An underwater arm turns about a fixed upright post, driven by oil in a ring-shaped chamber. This part closes the chamber's top and holds the upper bearing. Take z = 0 at the housing's seat, upward positive.

- Housing: bore 120, recess 141 wide and 10 deep above the seat, thirty M5 threads on a 130 circle, the first at 6° from x.
- Chamber: ends at z = −5. A square ring of 1.7 section seals its edge; a 60 × 65 × 2.2 seal, flush with that end, seals the post.
- Two 8 mm dowels at (51, ±8.4) stand 6 above the chamber's end.
- Post 60; pressed bush 60 × 65 × 20, its top at z = 18.2. A 72 mm thrust washer runs there.
- Sensor cover: sits at z = 16, bore 78, four M4 screws on a 94 circle, at 45° to x.

Oil: 207 bar, 250 at relief. Side load on the bush: 90 kN. Seawater outside. We need 20 a year.

Pressure sets this part. At 250 bar the annulus between post and bore pushes up with 25 × π(60² − 30²) = 212 kN, or 7.1 kN for each M5 screw. The cap must not bulge much, so I choose 17-4PH stainless: it is about 1.7 times as stiff as titanium. It resists the sea less well, for still seawater pits it in crevices. So the gap round the flange and the screw holes are filled with sealant at assembly, and the cap is rinsed after each dive and checked for pits whenever the joint is opened. It is turned, drilled, hardened and ground.

The flange is 140 wide and 10 thick, with the screw heads sunk 5. Inside their ring a hub of 116 rises another 6. It stiffens the cap and gives the 20 mm bush its full seat. A 77.9 mm pilot on top centres the sensor cover and ends at 18.2, where the washer runs.

On the chamber side, a rebate 2 high and 1.4 deep takes the square ring, which fills it when squeezed, so no open groove leads oil round the edge. A 1 mm land parts the post's seal from the bush.

CAD program (build123d, mm):

```python
"""Turret cap."""

import math
from collections import namedtuple
from build123d import *

AZIMUTH_SWING = 135
RUN = 0.06
Metric = namedtuple("Metric", "pitch clear head key counterbore")
METRIC = {3: Metric(0.5, 3.4, 5.5, 2.5, 6.5), 4: Metric(0.7, 4.5, 7, 3, 8), 5: Metric(0.8, 5.5, 8.5, 4, 9), 6: Metric(1, 6.6, 10, 5, 11),
          8: Metric(1.25, 9, 13, 6, 14), 10: Metric(1.5, 11, 16, 8, 18), 12: Metric(1.75, 13.5, 18, 10, 20), 16: Metric(2, 17.5, 24, 14, 26)}
Thrust = namedtuple("Thrust", "inner outer play")
ELBOW_THRUST = Thrust(46, 51, 0.2)
Drum = namedtuple("Drum", "radius bore half circle screws m dowel port rows swing thrust")
ELBOW = Drum(70, 60, 43, 65, 30, 5, (8, 51, 8.4), 19, 4, AZIMUTH_SWING, ELBOW_THRUST)  # the azimuth has the same chamber
CAP_T = 10
CAP_SPIGOT = 5
RIM_LENGTH = 2
RIM_DEPTH = 1.4
JOURNAL = 60
BUSH_D = 65
CORNER_SEAL = 2.2
CAP_LAND = 1
DOWEL_IN_CAP = 6
TURRET_HUB, TURRET_HUB_D, TURRET_PILOT = 6, 116, 2.2  # stiffens the top cap, and centres the sensor cover
SENSOR_COVER_D = 84
SENSOR_CIRCLE = 47
Z = Vector(0, 0, 1)
BUSH_FLOOR = CORNER_SEAL + CAP_LAND - CAP_SPIGOT


def polar(radius, angle):
    return radius * math.cos(math.radians(angle)), radius * math.sin(math.radians(angle))


def ring(radius, count, start=0):
    return [polar(radius, start + 360 * k / count) for k in range(count)]


def both(spots):
    """The spots and their images across the x axis."""
    return [(x, side * y) for x, y in spots for side in (1, -1)]


def at_z(z, spots):
    return [Vector(a, b, z) for a, b in spots]


def cap_screws(drum):
    return ring(drum.circle, drum.screws, 180 / drum.screws)


SENSOR_SPOTS = ring(SENSOR_CIRCLE, 4, 45)


def outline(corners, plane=Plane.XY):
    """A polygon from corners (x, y) or (x, y, radius)."""
    with BuildSketch(plane) as sketch:
        with BuildLine():
            Polyline([corner[:2] for corner in corners], close=True)
        make_face()
        for x, y, radius in (corner for corner in corners if len(corner) > 2):
            fillet(sketch.vertices().sort_by_distance((x, y, 0))[0], radius)
    return sketch.sketch


def turned(section, mode=Mode.ADD, axis=Axis.Z):
    """Revolves a half section of (radius, height) about the z or the x axis."""
    revolve(outline(section, Plane.XZ if axis == Axis.Z else Plane.YX), axis, mode=mode)


def sunk(points, way, steps):
    """Cuts a stepped hole of (diameter, depth) corners at each point of a face that looks along way."""
    with BuildPart(mode=Mode.PRIVATE) as tool:
        turned([(0, -steps[0][1]), *[(d / 2, -depth) for d, depth in steps], (0, -steps[-1][1])])
    add([tool.part.moved(Location(Plane(point, z_dir=way))) for point in points], mode=Mode.SUBTRACT)


def drilled(points, way, d, depth):
    sunk(points, way, [(d, 0), (d, depth)])


def tapped(points, way, m, depth, pitch=None):
    """A blind thread; its core hole goes two pitches further."""
    pitch = pitch or METRIC[m].pitch
    core = round(m - pitch + 0.01, 1)
    sunk(points, way, [(m, 0), (m, depth), (core, depth), (core, depth + 2 * pitch)])


def cleared(points, way, m, depth, sink=0):
    """A clearance hole, counterbored by sink."""
    size = METRIC[m]
    sunk(points, way, ([(size.counterbore, 0), (size.counterbore, sink)] if sink else []) + [(size.clear, sink), (size.clear, depth)])


def cap_body(drum, outside, floor=BUSH_FLOOR):
    """Half section of an end cap with those outer corners; z = 0 is the face that meets the housing, and the bush stands on floor.
    Its corner seal and its rim seal lie flush with the chamber's face, so that no open groove lets oil past the parts that divide the chamber."""
    spigot, land, top, seat, corner = drum.bore - RUN / 2, JOURNAL / 2 + 0.15, outside[-1][1], BUSH_D / 2, CORNER_SEAL - CAP_SPIGOT
    rebate, shoulder = drum.bore - RIM_DEPTH, RIM_LENGTH - CAP_SPIGOT
    return [(seat, -CAP_SPIGOT), (rebate, -CAP_SPIGOT), (rebate, shoulder), (spigot, shoulder), (spigot, 0), (drum.radius, 0),
            (drum.radius, CAP_T - 0.5), (drum.radius - 0.5, CAP_T), *outside, (seat + 0.3, top), (seat, top - 0.3), (seat, floor), (land, floor), (land, corner), (seat, corner)]


def cap_hub(d, high):
    return [(d / 2, CAP_T), (d / 2, CAP_T + high - 0.8), (d / 2 - 0.8, CAP_T + high)]


def turret_cap_section():
    top, pilot = CAP_T + TURRET_HUB, SENSOR_COVER_D / 2 - 3.06
    return cap_body(ELBOW, [*cap_hub(TURRET_HUB_D, TURRET_HUB), (pilot, top), (pilot, top + TURRET_PILOT - 0.3), (pilot - 0.3, top + TURRET_PILOT)])


drum = ELBOW
section = turret_cap_section()
cover = True

with BuildPart() as cap:
    turned(section)
    cleared(at_z(CAP_T, cap_screws(drum)), Z, drum.m, CAP_T, sink=drum.m)
    drilled(at_z(-CAP_SPIGOT, both([drum.dowel[1:]])), -Z, drum.dowel[0], DOWEL_IN_CAP + 0.5)
    if cover:
        tapped(at_z(CAP_T + TURRET_HUB, SENSOR_SPOTS), Z, 4, 7.5)

result = cap.part
```
